Between the two uprights of a sliding carriage lies a gap of 93 mm, 140 mm long, with a fixed roof passing through it. This piece bridges the gap above the roof, and must come off without disturbing the carriage. Depths are given below the tool face on top of the uprights. Each upright has a track along its inner face, 1.6 mm deep, from 10.6 to 12.8 mm down. The rear one also has two countersunk M3 holes, 70 mm apart and 6 mm down, through its 9.5 mm thickness. The roof's crown lies 9 mm down, and its edges, 45 mm either side of the centre, 14.2 mm down. Tool plates rest on the uprights, so the bridge carries only what falls on it. The yearly number is 1,000.

It has one section over its length and carries almost nothing, so it is extruded in 6063-T6, sawn to 140 mm and anodised. Two M3 threads are the only other machining.

Tongues 1.6 mm thick and 1.4 mm long slide into the tracks from the end, so the uprights hold it up and the screws only draw it against the rear one. Without the tongues it is 92.5 mm wide. The 0.5 mm left over stays open at the front, so the screws can't pull the uprights together and spoil the tool face.

Its rims end 0.4 mm below the tool face, so a tool plate never rests on them. The web is 3.2 mm thick and its underside is arched: 6.2 mm down in the middle and 12.5 mm at the edges, clear of the roof everywhere. The thicker flanks under the rims give the M3 threads 8 mm of depth.

CAD program (FreeCAD, mm):

```python
"""Saddle: the bridge between the uprights. The tool face lies at z = 64, so a depth below it is 64 - z; the rear upright is on the +y side."""

import math

import FreeCAD as App
import Part
from FreeCAD import Vector

CARRIAGE_L = 140
PITCH = {2.5: 0.45, 3: 0.5, 4: 0.7, 5: 0.8, 6: 1}
COVER_HALF = 45
PANEL_HALF = 24
UPRIGHT_IN = 46.5
SADDLE_TOP, WEB_Z, RAMP_FOOT, RAMP_TOP, BAND_HALF, BAND_H = 63.6, 61, 43, 44.5, 12, 0.6
RIB_FROM, RIB_PITCH, RIB_COUNT, RIB_DEPTH = 24, 3, 4, 0.3
ARCH_Z, ARCH_EAVE = 57.8, 51.5
SADDLE_PLAY = 0.5
TONGUE_L = 1.4
TONGUE_T = 1.6
SADDLE_HALF = UPRIGHT_IN - SADDLE_PLAY / 2
SADDLE_SCREW_PITCH, SADDLE_SCREW_Z, SADDLE_THREAD, SADDLE_DRILL = 70, 58, 8, 10


def row(pitch, count, middle=0):
    return [middle + pitch * (i - (count - 1) / 2) for i in range(count)]


SADDLE_SCREWS = row(SADDLE_SCREW_PITCH, 2, CARRIAGE_L / 2)


def outline(corners):
    """A polygon in the YZ plane from corners (y, z) or (y, z, radius)."""
    points = [Vector(0, c[0], c[1]) for c in corners]
    bends = []
    for i, corner in enumerate(corners):
        point = points[i]
        if len(corner) == 2:
            bends.append([point])
            continue
        radius = corner[2]
        back = (points[i - 1] - point).normalize()
        ahead = (points[(i + 1) % len(points)] - point).normalize()
        half = back.getAngle(ahead) / 2
        inward = (back + ahead).normalize()
        bends.append([
            point + back * (radius / math.tan(half)),
            point + inward * (radius / math.sin(half) - radius),
            point + ahead * (radius / math.tan(half))])
    edges = []
    for i, bend in enumerate(bends):
        if len(bend) == 3:
            edges.append(Part.Arc(*bend).toShape())
        edges.append(Part.LineSegment(bend[-1], bends[(i + 1) % len(bends)][0]).toShape())
    return Part.Face(Part.Wire(edges))


def both_halves(corners):
    return corners + [(-c[0], *c[1:]) for c in reversed(corners)]


def tapped(size, thread, drilled):
    """A blind tapped hole down from z = 0."""
    core = size - PITCH[size]
    point = 0.18 * core
    return Part.makeCylinder(size / 2, thread, Vector(0, 0, -thread)).multiFuse([
        Part.makeCylinder(core / 2, drilled - thread, Vector(0, 0, -drilled)),
        Part.makeCone(0, core / 2, point, Vector(0, 0, -drilled - point))])


def rear(y, z, places):
    """Places on the rear side whose z points along +y."""
    return [App.Placement(Vector(x, y, z), App.Rotation(Vector(1, 0, 0), -90)) for x in places]


def saddle_section():
    tip, tongue_top = SADDLE_HALF + TONGUE_L, ARCH_EAVE + TONGUE_T
    ribs = [(RIB_FROM + i * RIB_PITCH / 2, WEB_Z - RIB_DEPTH * (i % 2)) for i in range(2 * RIB_COUNT, -1, -1)]
    return outline(both_halves([
        (PANEL_HALF, ARCH_Z, 40), (COVER_HALF, ARCH_EAVE), (tip, ARCH_EAVE, 0.5), (tip, tongue_top, 0.5), (SADDLE_HALF, tongue_top), (SADDLE_HALF, SADDLE_TOP),
        (RAMP_TOP, SADDLE_TOP), (RAMP_FOOT, WEB_Z), *ribs, (BAND_HALF + BAND_H, WEB_Z), (BAND_HALF, WEB_Z + BAND_H)]))


saddle = saddle_section().extrude(Vector(CARRIAGE_L, 0, 0))
for place in rear(SADDLE_HALF, SADDLE_SCREW_Z, SADDLE_SCREWS):  # two screws draw it against the rear upright
    saddle = saddle.cut(tapped(3, SADDLE_THREAD, SADDLE_DRILL).transformed(place.toMatrix()))

result = saddle
Part.show(result)
```
